At the rear of a robot joint's motor shaft, a magnetic code ring (34 mm outside, 20 mm inside, 1.5 mm thick) turns at 3,500 rpm, and the last bearing's inner ring (23.8 mm outside) has to be clamped forward; one part is to do both. Rearwards from that ring's rear face, the shaft has an M20 x 0.75 thread to 4 mm and an 18.98 mm land to 9 mm, and the code ring's back belongs at 11.5 mm within 0.03 mm, which leaves its front 0.5 mm from a sensor. Fixed round it are a lip of 29 mm bore from 0.1 to 3 mm and a collar of 55 mm bore from there to 11.7 mm, with a 4 mm key hole at 6.75 mm and 60°; it is dry there, and 1,000 are needed a year.

Making the nut and the ring's seat one piece means that the clamped bearing face itself sets the code ring's distance. It is turned from 6061-T6.

The hub is 24 mm outside, passes the fixed lip with 2.5 mm to spare, and tapers to 23.4 mm at the front so that it presses on the inner ring alone. Behind the thread a 19 mm bore fits the shaft's land and keeps the part true.

The radial M2 set screw sits in line with the key hole and bears on the land, so it cannot bruise the thread. Only its inner 6 mm is tapped.

The rear disc is 53 mm across and clears the collar by 1 mm. Three 2.5 mm holes on a 48 mm circle take a pin wrench outside the code ring. A 1 mm lip of 34.04 mm bore centres the ring and leaves 0.5 mm of it proud.

The model, in build123d:

```python
"""Motor ring carrier. It is also the lock nut that clamps both bearings and the rotor hub on the shaft.

Its front face, which presses on the bearing's inner ring, lies on z = 0, and the rear is toward -z.
"""

import math
from build123d import *

CLEARANCE = {2: 2.2, 2.5: 2.9, 3: 3.4}
RELIEF_W = 1.3
EDGE = 0.3
PLAY = 0.04
BALL_BORE = 20
SHAFT_BORE = 16
LOCK_THREAD_L = 4
SHAFT_LAND_D = 19
CARRIER_HUB_D, CARRIER_HUB_L, CARRIER_STEP_D, CARRIER_STEP_L, CARRIER_D, CARRIER_T = 24, 5, 40, 3.5, 53, 3
CARRIER_PINS, CARRIER_PIN_D, CARRIER_PIN_PCD, CARRIER_NOSE_D, CARRIER_SET_ANGLE = 3, 2.5, 48, 23.4, 60
CARRIER_LIP_D, CARRIER_LIP_L, CARRIER_SET_L = 37, 1, 6
CODE_OD = 34
CARRIER_L = CARRIER_HUB_L + CARRIER_STEP_L + CARRIER_T


def polar(radius, angle):
    return radius * math.cos(math.radians(angle)), radius * math.sin(math.radians(angle))


def corners(side):
    """One side of a turned section as (diameter, z) points, with its chamfers worked out."""
    points = []
    for k, (d, z, *size) in enumerate(side):
        if not size:
            points.append((d, z))
            continue
        for next_d, next_z, *_ in (side[k - 1], side[k + 1]):
            share = size[0] / math.hypot((next_d - d) / 2, next_z - z)
            points.append((d + (next_d - d) * share, z + (next_z - z) * share))
    return points


def sides(outside, inside):
    """Outside and bore of a turned section, each from the rear face to the front face, with the chamfers at both faces."""
    return tuple(corners([other[0][:2], *side, other[-1][:2]])[1:-1] for side, other in ((outside, inside), (inside, outside)))


def half_section(outside, inside):
    outer, inner = sides(outside, inside)
    with BuildSketch(Plane.XZ) as section:
        with BuildLine():
            Polyline([(d / 2, z) for d, z in outer + inner[::-1]], close=True)
        make_face()
    return section.sketch


def band(inner_d, outer_d, z, width):
    """The section of a plain ring or groove, from z forward."""
    return half_section([(outer_d, z), (outer_d, z + width)], [(inner_d, z), (inner_d, z + width)])


def radial(radius, angle, z):
    """A place on a round face, with its z pointing outward."""
    return Location(Plane(origin=(*polar(radius, angle), z), x_dir=(0, 0, 1), z_dir=(*polar(1, angle), 0)))


CARRIER_SET_Z = -CARRIER_HUB_L - CARRIER_STEP_L / 2
CARRIER_DISC_AT, CARRIER_END = -CARRIER_HUB_L - CARRIER_STEP_L, -CARRIER_L - CARRIER_LIP_L
CARRIER_RELIEF_D, CARRIER_RELIEF_Z = BALL_BORE + 2 * EDGE, EDGE - CARRIER_HUB_L
CARRIER_OUTSIDE = [(CARRIER_LIP_D, CARRIER_END, EDGE), (CARRIER_LIP_D, -CARRIER_L), (CARRIER_D, -CARRIER_L, EDGE), (CARRIER_D, CARRIER_DISC_AT, EDGE),
                   (CARRIER_STEP_D, CARRIER_DISC_AT), (CARRIER_STEP_D, -CARRIER_HUB_L, EDGE), (CARRIER_HUB_D, -CARRIER_HUB_L), (CARRIER_HUB_D, (CARRIER_NOSE_D - CARRIER_HUB_D) / 2), (CARRIER_NOSE_D, 0)]
CARRIER_INSIDE = [(CODE_OD + PLAY, CARRIER_END, EDGE), (CODE_OD + PLAY, -CARRIER_L), (SHAFT_LAND_D, -CARRIER_L, EDGE),
                  (SHAFT_LAND_D, -LOCK_THREAD_L), (BALL_BORE, -LOCK_THREAD_L), (BALL_BORE, 0)]

with BuildPart() as carrier:
    revolve(half_section(CARRIER_OUTSIDE, CARRIER_INSIDE), Axis.Z)
    revolve(band(SHAFT_BORE, CARRIER_RELIEF_D, CARRIER_RELIEF_Z, RELIEF_W), Axis.Z, mode=Mode.SUBTRACT)
    # holes for the pin wrench
    with PolarLocations(CARRIER_PIN_PCD / 2, CARRIER_PINS, CARRIER_SET_ANGLE):
        Hole(CARRIER_PIN_D / 2)
    with Locations(radial(CARRIER_STEP_D / 2, CARRIER_SET_ANGLE, CARRIER_SET_Z)):
        CounterBoreHole(2 / 2, CLEARANCE[2] / 2, (CARRIER_STEP_D - SHAFT_LAND_D) / 2 - CARRIER_SET_L, CARRIER_STEP_D / 2)

result = carrier.part
```
